The cover closes a mower's greased wheel gearbox and carries the axle next to the wheel. Measure from the axle's axis; z 0 is the motor's face, z points to the wheel, x to the motor, all in mm.

- The joint is at z 48. The case's mouth is two arcs, radius 50.1 at x 0 and 33.6 at x 128.55, with their tangents. Screws of 4.2 mm go in at (-60, 0), (173, 0), (4, ±60) and (104, ±47).
- Axle 15 mm; bearing 32 x 9 at z 42 to 51; seal 24 x 5 outside it.
- Fixed 6 mm pins end at z 48 (x 55.6) and z 33 (x 94.45). Their gears end at z 36.2 and 23.8.
- Screwdriver wells, 14 mm outside, reach the joint at (43, ±39.4) and (80, ±34.5) and stay open.
- Bearing load is up to 650 N. Wet clippings outside.
- 20,000 a year.

650 N on the bearing, close to the wheel, settles the middle of this part. I mould it in PA6 with 30 % glass as a 3 mm plate with a bearing hub 38 mm across. That leaves 3 mm round the bearing, and six ribs spread the load into the plate. The seat is bored to 31.95 mm after moulding, to press the bearing in. The seal follows from outside in its own seat, at z 53 to 58.

A lip 2 mm deep enters the case's mouth with about 0.2 mm of room and guides the cover on. That is too loose to line up the bearings: the two fixed pins do it, pressed into bores of 5.95 mm in the cover.

Two posts reach inward and hold the free ends of the pins, 0.3 to 0.4 mm clear of the gears. The longer one is cored from outside, so it doesn't become a thick lump that sinks. Holes of 10.5 mm leave the screwdriver wells open.

The part in CadQuery (millimetres):

```python
"""Gear cover."""

import math
import cadquery as cq

SIDES = (-1, 1)
CLEAR = {2.9: 3.2, 3.5: 3.9, 4.2: 4.6, 4.8: 5.3}
STAGES = [(1.5, 13, 61), (1.25, 12, 50), (0.8, 15, 70)]
CENTRE_PLAY = 0.1
SHAFTS = [sum(m * (a + b) / 2 + CENTRE_PLAY for m, a, b in STAGES[:k + 1]) for k in range(3)]
CASE_DEPTH = 48
CASE_WALL = 3
CASE_R = (49.5, 33)
SECOND_GEAR_Z = 16.2
FINAL_GEAR_Z = 25
BEARING_Z = (5, 42)
BEARING_SEATS = (27.95, 31.95)  # 6001 and 6002, pressed in
CASE_EARS = [(-60, 0), (173, 0)] + [(u, s * v) for u, v in ((4, 60), (104, 47)) for s in SIDES]
CASE_SCREWS = [(u, s * v) for u, v in ((43, 39.4), (80, 34.5)) for s in SIDES]
CASE_WELL = (9.5, 14)


def post(at, d, root, tip, draft=0.6):
    """A round post or hole along z, d across at its tip and wider toward its root."""
    wide = d / 2 + abs(tip - root) * math.tan(math.radians(draft))
    return turned([(0, root), (wide, root), (d / 2, tip), (0, tip)], at)


def bores(points, d, z0, z1):
    return cq.Workplane("XY", origin=(0, 0, z0)).pushPoints(points).circle(d / 2).extrude(z1 - z0)


def seat(at, d, mouth, floor, lead=0.6):
    """A straight bore with a lead-in at its mouth."""
    way = math.copysign(1, floor - mouth)
    return turned([(0, mouth - way), (d / 2 + lead, mouth - way), (d / 2 + lead, mouth), (d / 2, mouth + way * lead), (d / 2, floor), (0, floor)], at)


def turned(corners, at=(0, 0)):
    """A body of revolution about z from (radius, z) corners."""
    return (
        cq.Workplane("XZ")
        .polyline(corners)
        .close()
        .revolve(360, (0, 0, 0), (0, 1, 0))
        .translate((at[0], at[1], 0))
    )


GEAR_PINS, GEAR_W = (6, 6), 8
FINAL_GEAR_W = 11


def case_outline(z0, z1, grow=0):
    """The room for the gears: two circles and their tangents."""
    (big, small), far = (r + grow for r in CASE_R), SHAFTS[2]
    lean = (big - small) / far
    rise = math.sqrt(1 - lean ** 2)
    return (
        cq.Workplane("XY", origin=(0, 0, z0))
        .moveTo(lean * big, rise * big)
        .threePointArc((-big, 0), (lean * big, -rise * big))
        .lineTo(far + lean * small, -rise * small)
        .threePointArc((far + small, 0), (far + lean * small, rise * small))
        .close()
        .extrude(z1 - z0)
    )


def case_flange(z0, z1):
    """The joint face with its six ears."""
    flange = case_outline(z0, z1, CASE_WALL + 1.4)
    ear = (
        cq.Workplane("XY")
        .box(19.5, 11, z1 - z0, centered=(True, True, False))
        .edges("|Z")
        .fillet(5)
        .translate((-4.25, 0, z0))
    )
    for u, v in CASE_EARS:
        angle = math.degrees(math.atan2(v, u - (0 if u < 10 else 98)))
        flange = flange.union(ear.rotate((0, 0, 0), (0, 0, 1), angle).translate((u, v, 0)))
    return flange


SEAL = (24, 5)
SEAL_Z = BEARING_Z[1] + 11

top, mouths = CASE_DEPTH + 3, (FINAL_GEAR_Z + FINAL_GEAR_W + 0.5, SECOND_GEAR_Z + GEAR_W)

lip = case_outline(CASE_DEPTH - 2, CASE_DEPTH + 1, 0.4).cut(case_outline(CASE_DEPTH - 3, CASE_DEPTH + 2, -1.2))
boss = turned([(0, BEARING_Z[1]), (19, BEARING_Z[1]), (19.2, top - 1), (19.2, top), (18.5, SEAL_Z + 0.5), (15.2, SEAL_Z + 1), (15, SEAL_Z + SEAL[1]), (0, SEAL_Z + SEAL[1])])
ribs = (
    cq.Workplane("XY", origin=(0, 0, top - 1))
    .polarArray((35 + 96) / 4, 30, 360, 6)
    .rect((96 - 35) / 2, 2)
    .extrude(4, taper=0.6)
)

cover = (
    case_flange(CASE_DEPTH, top)
    .union(lip)
    .cut(bores(CASE_SCREWS, CASE_WELL[1] + 2, CASE_DEPTH - 3, CASE_DEPTH))
    .cut(bores(CASE_SCREWS, CASE_WELL[0] + 1, CASE_DEPTH - 1, top + 1))
    .union(boss)
    .union(post((SHAFTS[0], 0), 12.4, CASE_DEPTH + 1, mouths[0]))
    .union(post((SHAFTS[1], 0), 11.6, CASE_DEPTH + 1, mouths[1]))
    .union(ribs)
    .cut(seat((0, 0), BEARING_SEATS[1], BEARING_Z[1], BEARING_Z[1] + 9, 1))
    .cut(bores([(0, 0)], 22, top - 5, SEAL_Z + 1))
    .cut(seat((0, 0), SEAL[0], SEAL_Z + SEAL[1], SEAL_Z))
)
for x, d, z, depth in zip(SHAFTS, GEAR_PINS, mouths, (12, 9)):
    cover = cover.cut(seat((x, 0), d - 0.05, z, z + depth, 1))
cover = (
    cover
    .cut(post((SHAFTS[1], 0), 6.4, top + 1, mouths[1] + 11.5))
    .cut(bores(CASE_EARS, CLEAR[4.2], CASE_DEPTH - 1, top + 1))
)

result = cover
```
